Under a robot's waist a bundle of cables, 39 mm thick in its fabric sleeve, comes up out of the pedestal and enters a steel tube that turns with the robot, 170° either way. The bundle must bend over something smooth that stands still, and must never rub on the tube's end.

Datum is a step in the cast roof of the pedestal, on the waist axis. Above the step the bore is 60 mm. Below it is 56 mm for 4 mm, then the pedestal opens out. The tube's end is 6 mm above the step; it is 42 mm inside and 50 outside. The piece goes in from above, before the tube.

Grease may reach it. 150 a year.

The bundle slides and twists here for the robot's whole life, so I want a slippery material that doesn't cut fabric and doesn't mind grease. Acetal does both and turns cleanly from bar.

The bore is 40 mm, 2 mm less than the tube's, so the guide holds the bundle away from the turning edge. At its lower end the bore opens in a 7 mm radius, so that the bundle leans on no edge. To make room for that radius the skirt reaches 8 mm below the step, 4 mm past the casting's edge. The cables, up to 11 mm thick, must not bend as tightly as that: they lie in a loose turn in the pedestal, and come up from it in a bend of about 50 mm. That is still tight: 4.5 times the thickest lead, where a servo lead that moves commonly wants 7.5 times or more, 83 mm, and the pedestal is too low for that. So the leads must be robot cable, and a run of the harness through its 170° either way must still show how long they last.

A collar of 59.8 mm rests on the step and a neck of 55.8 mm centres it, both with 0.2 mm of play, so it drops in by hand. The collar is 5.5 mm high and stops 0.5 mm short of the tube. The tube then keeps it from climbing out, and no screw is needed.

The part in CadQuery (millimetres):

```python
"""Harness guide. Lies on a step in the base, under the cable tube"""

import cadquery as cq

GUIDE_BORE = 40
GUIDE_ROUND = 7
GUIDE_NECK = 56
GUIDE_COLLAR = 60
GUIDE_SKIRT = 8
GUIDE_TOP = 5.5
GUIDE_PLAY = 0.2

bore, neck, collar = GUIDE_BORE / 2, (GUIDE_NECK - GUIDE_PLAY) / 2, (GUIDE_COLLAR - GUIDE_PLAY) / 2
guide = (
    cq.Workplane("XZ")
    .polyline([
        (bore, -GUIDE_SKIRT),
        (neck, -GUIDE_SKIRT),
        (neck, 0),
        (collar, 0),
        (collar, GUIDE_TOP),
        (bore + 1, GUIDE_TOP),
        (bore, GUIDE_TOP - 1),
    ])
    .close()
    .revolve(360, (0, 0), (0, 1))
    .faces("<Z")
    .edges(cq.selectors.RadiusNthSelector(0))
    .fillet(GUIDE_ROUND)
)

result = guide
```
